Fixed body of a robot joint actuator, 1,500 a year, at most 150 g. Heights run forward from its rear face.

- Stator: 59.96 mm across, at 4.5 to 17.5, end turns 2.5; key pin 2.5 × 8, radius 30.1, 180°.
- Bearing 25 × 37 × 7 at 24.6, held from behind by an M38 × 0.75 nut. Shaft seal 28 × 35 × 4 at 32.6.
- Front: gear brim, 80 across, bore 60, at 22, sealed by a 66 × 1 O-ring; twelve M3 on 74, every 30° from 0°. Its cup, bore 41.6, surrounds bearing and seal.
- Rear: plate, 71.99 across, and cover, bore 76. M2.5 on 65 at 33°, 45°, 57°, repeated every 90°; 2 mm dowels on 66.5 at 70° and 255°; 2 mm plug pegs at x 32.3, y −8.27 and 5.73.

Loads: 78 N thrust either way, 0.92 N m motor torque.

The 150 g limit rules out steel: this body holds about 44 cm³, so 6061 aluminium gives 120 g. It is turned from bar, then drilled and milled. Stator bore, bearing seat, nut thread and both ends' pilots are cut in one chucking, since the rotor's air gap and the gear's centring depend on their alignment.

The stator stops on a shoulder and is centred by a 2 mm land. Behind the land the bore opens to 60.16 mm and leaves a 0.1 mm glue line over 9 mm. Between the end flanges the outside is cut back to a 68 mm waist, which saves mass and still leaves at least 2.6 mm behind the keyway.

Bearing and seal sit in a boss that reaches into the gear's cup. At 40.4 mm it clears the cup by 0.6 mm and keeps 1.7 mm round the bearing. Its thinnest ring, 1.1 mm at the thread relief, carries the 78 N over 136 mm², about 0.6 MPa, besides the nut's clamping force. A groove 0.75 mm deep in the front face takes the O-ring.

The part in CadQuery (millimetres):

```python
"""Housing.

It is built with z = 0 on the rear face, where the plate seats; the rim round the plate reaches 1.5 mm behind that.
The Z_ heights count from the actuator's rear end, 18.9 mm behind the same face.
"""

import math
import cadquery as cq

SLIP = 0.04
PILOT = 0.01  # the front pilot's play in the gear's brim, on the diameter
BOND = 0.04
LIGHT_SEAT = -0.01
EDGE = 0.3
FINE_EDGE = 0.2
LEAD_IN = 0.5
AIR = 0.5  # from the stator's end turns to the front wall, and from the seal's seat to the step between boss and neck
LENGTH = 70.4
BODY_D = 80
FLANGE_H, SPLINE_H, RACE_PROUD, RING_H, BRIM_H = 3, 6.5, 1, 16, 3
FRONT_FLANGE_H = 8
WAIST_H = 9
REAR_FLANGE_H = 5
WAIST_D, WAIST_BLEND = 68, 3
HOUSING_H = FRONT_FLANGE_H + WAIST_H + REAR_FLANGE_H
Z_FLANGE = LENGTH - FLANGE_H
Z_SPLINE = Z_FLANGE - SPLINE_H
Z_RING_TOP = Z_SPLINE - RACE_PROUD
Z_RING = Z_RING_TOP - RING_H
Z_FRONT = Z_RING - BRIM_H
Z_REAR = Z_FRONT - HOUSING_H
M3 = 3
M25 = 2.5
M25_PITCH = 0.45
RING_PCD = 74
RING_HOLES = 12
RING_ANGLES = [k * 360 / RING_HOLES for k in range(RING_HOLES)]
FRONT_BEARING = (25, 37, 7, 28.8)  # 6805, clamped on both rings: it takes the gear's thrust, 78 N either way at peak torque
FRONT_SEAT_D, FRONT_BEARING_H = FRONT_BEARING[1:3]
BRIM_BORE = 60
GROOVE_W = 1.4
GROOVE_H = 0.75
BRIM_ORING = 66
PILOT_H, FRONT_WALL, BOSS_D, NECK_D, LEDGE_D, LEDGE_H = 1.2, 2.7, 40.4, 38.4, 33, 1
NUT_D = 38
NUT_THREAD_H = 2.8
NUT_RELIEF_D = 38.2
NUT_RELIEF_W = 1.3
SHAFT_SEAL = (28, 35, 4)  # springless grease seal for 10 m/s; its land runs at 6.1 m/s at most
SEAL_BORE, SEAL_H = SHAFT_SEAL[1:]
Z_WALL = Z_FRONT + PILOT_H - FRONT_WALL
Z_NUT_RELIEF = Z_WALL + NUT_THREAD_H
Z_FRONT_BEARING = Z_NUT_RELIEF + NUT_RELIEF_W
Z_LEDGE = Z_FRONT_BEARING + FRONT_BEARING_H
Z_SEAL = Z_LEDGE + LEDGE_H
Z_NECK = Z_SEAL + SEAL_H
STATOR_D = 60
BOND_H = 9
END_TURN = 2.5
STATOR_SHOULDER_D, STATOR_ENTRY_D = 58, 60.5
STATOR_LAND_H, GLUE_LINE = 2, 0.1
STATOR_BOND_D = STATOR_D - BOND + 2 * GLUE_LINE
KEY_D = 2.5
KEY_R = 30.1
KEY_ANGLE = 180
KEYWAY_H = 9.2
Z_STACK_TOP = Z_WALL - AIR - END_TURN
Z_STATOR_LAND = Z_STACK_TOP - STATOR_LAND_H
SPIGOT_D = 76
SPIGOT_H = 1.5
PLATE_D = 72
REAR_PCD, REAR_THREAD_H, REAR_DRILL_H = 65, 4.8, 5.6
PLATE_ANGLES, PILLAR_ANGLES, CAP_ANGLES = ([first + k * 90 for k in range(4)] for first in (33, 45, 57))
REAR_ANGLES = sorted(PLATE_ANGLES + PILLAR_ANGLES + CAP_ANGLES)
DOWEL_D = 2
DOWEL_ANGLES = (70, 255)
DOWEL_PCD = STATOR_ENTRY_D + 3 * DOWEL_D  # each stands 1.5 diameters from the stator's bore
DOWEL_HOLE_H = 4.2
DOWEL_DRILL = 1.8
DOWEL_DRILL_H = 4.8
DOWEL_PLAY = 0.02
MOTOR_SOCKET = (17.8, 5.1, 3.5, 7, 2.54, 0.64, 1)  # 2.54 mm socket strip: four pins for each phase, two for the thermistor
MOTOR_AT = (31.3, -MOTOR_SOCKET[4] / 2)
PEG_HOLE_D = 2.05
PEG_HOLE_H = 3.5
PEG_AT = [(1, -7), (1, 7)]
PEG_HOLES = [(MOTOR_AT[0] + x, MOTOR_AT[1] + y) for x, y in PEG_AT]


def turned(datum, outside, inside):
    """A turned piece's two contours, as rows (diameter, height, chamfer) from the bottom up, measured from its datum face."""
    return [[(row[0], row[1] - datum, row[2] if len(row) > 2 else 0) for row in rows] for rows in (outside, inside)]


HOUSING = turned(
    Z_REAR,
    [(SPIGOT_D - SLIP, Z_REAR - SPIGOT_H, EDGE), (SPIGOT_D - SLIP, Z_REAR),
     (BODY_D, Z_REAR, EDGE), (BODY_D, Z_FRONT, EDGE),
     (BRIM_BORE - PILOT, Z_FRONT), (BRIM_BORE - PILOT, Z_FRONT + PILOT_H, EDGE),
     (BOSS_D, Z_FRONT + PILOT_H), (BOSS_D, Z_SEAL + AIR, LEAD_IN),
     (NECK_D, Z_SEAL + AIR), (NECK_D, Z_NECK, EDGE)],
    [(PLATE_D, Z_REAR - SPIGOT_H, EDGE), (PLATE_D, Z_REAR),
     (STATOR_ENTRY_D, Z_REAR, EDGE), (STATOR_ENTRY_D, Z_STATOR_LAND - BOND_H - LEAD_IN),
     (STATOR_BOND_D, Z_STATOR_LAND - BOND_H), (STATOR_BOND_D, Z_STATOR_LAND - EDGE),
     (STATOR_D, Z_STATOR_LAND), (STATOR_D, Z_STACK_TOP),
     (STATOR_SHOULDER_D, Z_STACK_TOP), (STATOR_SHOULDER_D, Z_WALL),
     (NUT_D, Z_WALL, FINE_EDGE), (NUT_D, Z_NUT_RELIEF), (NUT_RELIEF_D, Z_NUT_RELIEF), (NUT_RELIEF_D, Z_FRONT_BEARING),
     (FRONT_SEAT_D + LIGHT_SEAT, Z_FRONT_BEARING, EDGE), (FRONT_SEAT_D + LIGHT_SEAT, Z_LEDGE),
     (LEDGE_D, Z_LEDGE), (LEDGE_D, Z_SEAL),
     (SEAL_BORE, Z_SEAL), (SEAL_BORE, Z_NECK, LEAD_IN)])


def polar(radius, angle):
    return radius * math.cos(math.radians(angle)), radius * math.sin(math.radians(angle))


def bolt_circle(pcd, angles):
    return [polar(pcd / 2, angle) for angle in angles]


def corners(contours):
    """The corners (radius, height) of a turned piece's half section: up the outside, down the inside, chamfers cut."""
    outside, inside = contours
    rows = [(cq.Vector(d / 2, z), edge) for d, z, edge in outside + inside[::-1]]
    points = []
    for k, (point, edge) in enumerate(rows):
        neighbours = rows[k - 1][0], rows[(k + 1) % len(rows)][0]
        points += [point + (other - point).normalized() * edge for other in neighbours] if edge else [point]
    return [(point.x, point.y) for point in points]


waist_section = (
    cq.Sketch()
    .rect(BODY_D - WAIST_D, WAIST_H)
    .vertices()
    .fillet(WAIST_BLEND)
    .reset()
    .moved(cq.Location(cq.Vector(BODY_D / 2, REAR_FLANGE_H + WAIST_H / 2, 0)))
)
waist = cq.Workplane("XZ").placeSketch(waist_section).revolve(360, (0, 0, 0), (0, 1, 0))

housing = (
    cq.Workplane("XZ")
    .polyline(corners(HOUSING))
    .close()
    .revolve(360, (0, 0, 0), (0, 1, 0))
    .cut(waist)
)
rims = housing.edges("%CIRCLE").filter(lambda edge: math.isclose(edge.radius(), BODY_D / 2, abs_tol=1e-6)).vals()
rims.sort(key=lambda edge: edge.Center().z)
housing = housing.newObject(rims[1:3]).chamfer(EDGE)

housing = (
    housing.copyWorkplane(cq.Workplane("XY", origin=(0, 0, HOUSING_H)))
    .circle(BRIM_ORING / 2 + GROOVE_W)
    .circle(BRIM_ORING / 2)
    .cutBlind(-GROOVE_H)
    # M3 for the screws that come through the gear's brim
    .pushPoints(bolt_circle(RING_PCD, RING_ANGLES))
    .circle(M3 / 2)
    .cutBlind(-(FRONT_FLANGE_H + WAIST_BLEND))
)

housing = (
    housing.copyWorkplane(cq.Workplane("XY"))
    .pushPoints(bolt_circle(REAR_PCD, REAR_ANGLES))
    .circle(M25 / 2)
    .cutBlind(REAR_THREAD_H)
    .pushPoints(bolt_circle(REAR_PCD, REAR_ANGLES))
    .circle((M25 - M25_PITCH) / 2)
    .cutBlind(REAR_DRILL_H)
    .pushPoints(bolt_circle(DOWEL_PCD, DOWEL_ANGLES))
    .circle((DOWEL_D + DOWEL_PLAY) / 2)
    .cutBlind(DOWEL_HOLE_H)
    .pushPoints(bolt_circle(DOWEL_PCD, DOWEL_ANGLES))
    .circle(DOWEL_DRILL / 2)
    .cutBlind(DOWEL_DRILL_H)
    .pushPoints(PEG_HOLES)
    .circle(PEG_HOLE_D / 2)
    .cutBlind(PEG_HOLE_H)
    # The keyway: half of it lies in the housing, half in the stator.
    .pushPoints([polar(KEY_R, KEY_ANGLE)])
    .circle((KEY_D + BOND) / 2)
    .cutBlind(KEYWAY_H)
)

result = housing
```
